Behind a shaker's heated chamber lies a bay with mains wiring and a power supply that loses about 20 W. Design its cover, 800 a year. Datum: x from the middle (left negative), y from the cabinet's front, z from the bench.

- Side panels end at y = 589.5 mm, outer faces x = ±534 mm.
- Flanges at x = ±533 mm reach back to y = 642.5 mm and take 4.2 mm tapping screws at y = 610 mm, z = 150 and 530 mm. Each has an opening at y = 607 to 633 mm, z = 565 to 631 mm, that vents the space beside the chamber.
- The fixed roof's skirts hang outside the cover to z = 640 mm, inner faces x = ±534 and y = 700 mm; its underside is at z = 649 mm.
- Mains inlet and switch stay on the left flange: y = 601 to 633 mm, z = 307 to 389 mm.
- It holds a serial socket (left, 12 x 26 mm, y = 668, z = 200), an M4 earth stud (x = -480, z = 260) and M5 threads for two outside lugs (x = ±395, z = 628).
- A 12 mm test finger must not enter.
- Below z = 130 mm its path is free.

The cover has to shield mains parts, let heat out and come off for service under a fixed roof. It is 1 mm DC01, laser cut, bent into a shallow U and powder coated.

Its top stands at z = 648 mm, 8 mm up behind the roof's skirts, so spills drip off outside. To come off, it must first drop by those 8 mm. The notch for inlet and switch is therefore open toward the front and leaves 11 mm above the switch. With lugs and screws out, the cover goes down, then back, and the mains parts stay wired. Only its earth lead and the serial cable must then come off.

The cover needs room behind the skirts. With its back at y = 700 mm it would touch the back skirt, and about 0.07 mm of powder on each would make them overlap by 0.14 mm, so it would jam. Its back therefore stands at y = 699.5 mm, which leaves 0.36 mm after powder. Its sides can't move in, because they lie on the flanges, and at x = ±534 mm they jam against the side skirts in the same way. The roof's designer is therefore asked to move the side skirts out by 0.5 mm, to inner faces at x = ±534.5 mm.

The outside lugs pass the back skirt, whose outer face is at y = 701 mm. On one 1 mm washer each they would stand at y = 700.5 mm and foul it. Their designer is asked for two: 699.5 + 2 = 701.5 mm, which clears the skirt by 0.5 mm before powder.

Air enters through 16 low slots in the back and leaves through 16 high ones and 14 near the top of each side. The front seven on each side lie partly over the flange and its opening, so they also vent the space beside the chamber. All are 5 mm wide, too narrow for the test finger; behind the notch, the flange keeps it out.

The remaining holes take the serial socket, the earth stud, two M5 clinch nuts and four side screws.

CAD program (CadQuery, mm):

```python
"""Rear cover."""

import cadquery as cq

TAPPING_CLEAR = 4.8
CLINCH = {4: 5.4, 5: 6.4}
FRAME_TOP = 130
HALF, TOP, SKIN = 535, 650, 1
SKIRT_GAP = 0.5  # room for powder behind the roof's back skirt
DEPTH = 700 - SKIRT_GAP  # outer face of the cover's back
FLANGE_X = HALF - 2 * SKIN
ROOF = TOP - SKIN
REAR_SEAM = 590
REAR_SCREWS = [(610, 150), (610, 530)]
VENT_Y, VENT_Z = 655, 598
BACK_VENTS = [(-340, 200), (-340, 560), (340, 200), (340, 560)]
LUG_X = 395
LUG_SCREW_Z = 628
INNER = 462.5
COVER_EARTH = (-480, 260)
SERIAL = (668, 200)
SERIAL_CUT = (12, 26)
MAINS_NOTCH = (636, 303, 400)  # the rear cover comes off past inlet and switch

x, y, height = FLANGE_X + SKIN, REAR_SEAM + 0.5, ROOF - SKIN - FRAME_TOP


def block(half_width, depth, radius):
    """A block from the front edge of the cover, with its two rear corners rounded."""
    return (
        cq.Workplane("XY", origin=(0, y, FRAME_TOP))
        .box(2 * half_width, depth, height, centered=(True, False, False))
        .edges("|Z and >Y")
        .fillet(radius)
    )


# Folded sheet: a back and two sides
cover = block(x, DEPTH - y, 2 * SKIN).cut(block(x - SKIN, DEPTH - SKIN - y, SKIN))

# Screw holes and vents through both sides
side = cq.Workplane("YZ", origin=(-HALF, 0, 0))
cover = cover.cut(side.pushPoints(REAR_SCREWS).circle(TAPPING_CLEAR / 2).extrude(2 * HALF))
cover = cover.cut(
    cq.Workplane("YZ", origin=(-HALF, VENT_Y, VENT_Z))
    .rarray(38, 10, 2, 7)
    .slot2D(32, 5)
    .extrude(2 * HALF)
)

# Vents, lug screws and earth in the back
for vent_x, vent_z in BACK_VENTS:
    cover = cover.cut(
        cq.Workplane("XZ", origin=(vent_x, DEPTH, vent_z))
        .rarray(70, 12, 2, 4)
        .slot2D(60, 5)
        .extrude(SKIN)
    )
back = cq.Workplane("XZ", origin=(0, DEPTH, 0))
cover = cover.cut(
    back.pushPoints([(-LUG_X, LUG_SCREW_Z), (LUG_X, LUG_SCREW_Z)])
    .circle(CLINCH[5] / 2)
    .extrude(SKIN)
)
cover = cover.cut(back.pushPoints([COVER_EARTH]).circle(4 / 2).extrude(SKIN))

# Serial opening and mains notch in the left side
cover = cover.cut(side.pushPoints([SERIAL]).rect(*SERIAL_CUT).extrude(HALF - INNER))
edge, low, high = MAINS_NOTCH
cover = cover.cut(
    cq.Workplane("XY", origin=(-HALF, REAR_SEAM, low))
    .box(HALF - INNER, edge - REAR_SEAM, high - low, centered=False)
    .edges("|X and >Y")
    .fillet(3)
)

result = cover
```
